Round the code disc of a servo motor's encoder a wall must keep dust out and hold the light source; 60,000 a year, bonded in place and free of load. From the plate that it stands on, with angles from the x axis, a 48 mm board lies at z 10 and the 33 mm disc at z 7.8 to 8.8, a central boss of 22.6 mm reaches z 6.3, and three pillars stand on 20 mm radius at 30°, 144° and 276°, the first 4.8 mm wide and the others 9 mm along the circle. The light source is a can 4.7 mm across and 4.2 mm high with a 5.4 mm rim; its axis is at 14.5 mm radius and 180°, its rim's upper face at z 2.5, and its two 0.45 mm legs turn back to 0.9 mm holes in the board at 19 mm radius.

Wall and lamp holder are one moulding in glass-filled PBT, stiff and steady when warm. The ring is 9.9 mm high, 0.1 mm short of the board, so the board rests on its pillars and not on plastic.

The wall is about 1.4 mm thick. Its foot passes the pillars with 0.1 mm to spare, and they centre it. Two short ribs, 4.8 mm apart, straddle the narrow pillar. The wide pillars don't fit between them, so the ring can't be set a third of a turn out. The ribs also hold the lamp's angle, but only roughly. Ribs 7.4 mm apart would let the ring turn 4.3° each way, which moves the lamp 1.1 mm and its legs 1.4 mm, where their holes allow 0.2 mm. At 4.8 mm, the pillar's own width, they still pass it, since they start beyond its widest point, and leave about 0.5° each way, or 0.17 mm at the legs. The 0.1 mm to spare at the pillars adds to that and makes at least 0.27 mm, still more than the holes allow. So while the ring's glue sets, a bare board on the pillars' dowels must hold the legs in its holes.

The holder is a 3 mm thick block on two webs, with a 4.8 mm hole. The can goes in from below until its rim meets the underside at z 2.5. Toward the boss the hole breaks open, because a closed wall there would leave too little room, but the opening is narrower than the can. Behind the block, the space between the webs lets the legs through.

CAD program (FreeCAD, mm):

```python
"""Dust ring. The wall round the disc, with the holder for the emitter. The pillars centre it, and it carries no load."""

import math
import FreeCAD as App
import Part
from FreeCAD import Vector

GLUE_LINE = 0.05
ENCODER_D = 48
ENCODER_SCREWS = 3
ENCODER_SCREW_START = 30
PILLAR_H = 10
TRACK_R = 14.5
OPTICS_ANGLE = 180
DUST_RING_PLAY = 0.1
DUST_RING_WALL = 1.4
DUST_RING_DRAFT = 0.6
HOLDER_W, HOLDER_MOUTH, HOLDER_Z, HOLDER_H, HOLDER_WEB = 7.2, 1.6, 2.5, 3, 1.2
CLOCK_RIB, CLOCK_RIB_Y = (2, 1.2), 3  # two ribs of the dust ring, 4.8 apart, straddle a pillar and roughly hold the emitter's angle
EMITTER_D = 4.7


def slope(angle):
    return math.tan(math.radians(angle))


PILLAR_ANGLES = [ENCODER_SCREW_START + k * 360 / ENCODER_SCREWS for k in range(ENCODER_SCREWS)]

height = PILLAR_H - DUST_RING_PLAY
lean, inner = height * slope(DUST_RING_DRAFT), ENCODER_D / 2 - DUST_RING_WALL
dust_ring = Part.makeCone(ENCODER_D / 2, ENCODER_D / 2 - lean, height)
dust_ring = dust_ring.cut(Part.makeCone(inner - lean, inner, height))

ribs = []
for y in (CLOCK_RIB_Y, -CLOCK_RIB_Y):
    corner = Vector(inner + 0.3 - CLOCK_RIB[0], y - CLOCK_RIB[1] / 2, 0)
    rib = Part.makeBox(CLOCK_RIB[0], CLOCK_RIB[1], HOLDER_H, corner)
    ribs.append(rib.rotated(Vector(0, 0, 0), Vector(0, 0, 1), PILLAR_ANGLES[0]))

# the holder: a block round the emitter, and two webs out to the wall
holder = Part.makeBox(inner - TRACK_R + HOLDER_MOUTH + 0.1, HOLDER_W, HOLDER_H,
                      Vector(TRACK_R - HOLDER_MOUTH, -HOLDER_W / 2, HOLDER_Z))
gap_w = HOLDER_W - 2 * HOLDER_WEB
gap = Part.makeBox(inner - TRACK_R, gap_w, HOLDER_H + 2,
                   Vector(TRACK_R + HOLDER_W / 2, -gap_w / 2, HOLDER_Z - 1))
emitter = Part.makeCylinder(EMITTER_D / 2 + GLUE_LINE, HOLDER_H + 2, Vector(TRACK_R, 0, HOLDER_Z - 1))
holder = holder.cut(gap).cut(emitter)
holder = holder.rotated(Vector(0, 0, 0), Vector(0, 0, 1), OPTICS_ANGLE)

result = dust_ring.multiFuse(ribs + [holder]).removeSplitter()
Part.show(result)
```
